A robotic mower charges through two metal plates on the outside of its plastic rear wall. Design the seal that lies between one plate and the wall.

Measured from the plate's centre, the plate is 30 mm wide and 40 mm high with 3 mm corners. Two metal spacers of 7 mm diameter pass through the seal at 11 mm above and below the centre. They carry the whole clamping force and fix the gap between wall and plate at 1.97 mm, so the seal only fills that gap. Both faces are flat.

It sees rain, hose jets, sun and winter storage at -20 °C, and it stays clamped for the life of the mower. Yearly need: 3,000.

With the gap fixed by metal spacers, thickness is the main choice. A 3 mm sheet squeezed to 1.97 mm is compressed by 34%. Once the plate sits on the spacers, the squeeze can't change with how tightly the screws are driven.

The sheet is closed-cell EPDM sponge, because solid rubber would lean too hard on the plastic wall. Solid rubber must bulge to be squeezed, and so wide a sheet has little edge to bulge from (shape factor 2.5 for a 2.5 mm sheet). Even at 40 Shore A, squeezing that sheet by 21% takes about 3.6 N/mm², or 4 kN over 1,110 mm², which would bow the wall. In sponge the cells give way instead, and 34% takes about 0.1 N/mm², or 110 N. Sponge takes more of a set over the years than solid rubber. If half of its 1.03 mm squeeze became permanent, the free sheet would still be 2.5 mm thick, 0.5 mm more than the gap.

EPDM stands sun, water and frost. The outline follows the plate, 30 × 40 mm with 3 mm corners, so the whole face seals and nothing sticks out to catch the dock's contacts. The two holes are 7.2 mm, 0.2 over the spacers, so the rubber slips on by hand and isn't pinched under the metal. Between a hole and the nearest edge, at the top or bottom, 5.4 mm of rubber remains.

Every edge runs straight through the sheet, so a steel-rule die cuts it in one stroke.

CAD program (CadQuery, mm):

```python
"""Charging gasket."""

import cadquery as cq

CHARGE_PITCH = 22
CHARGE_W = 30
CHARGE_H = 40
CHARGE_GASKET_T = 3  # closed-cell EPDM sponge, free; the spacers fix it at 1.97
SPACER_D = 7
CHARGE_HOLES = [(0, -CHARGE_PITCH / 2), (0, CHARGE_PITCH / 2)]
corner = 3

result = (
    cq.Workplane("XY")
    .box(CHARGE_W, CHARGE_H, CHARGE_GASKET_T, centered=(True, True, False))
    .edges("|Z")
    .fillet(corner)
    .faces(">Z")
    .workplane(origin=(0, 0, CHARGE_GASKET_T))
    .pushPoints(CHARGE_HOLES)
    .hole(SPACER_D + 0.2)
)
```
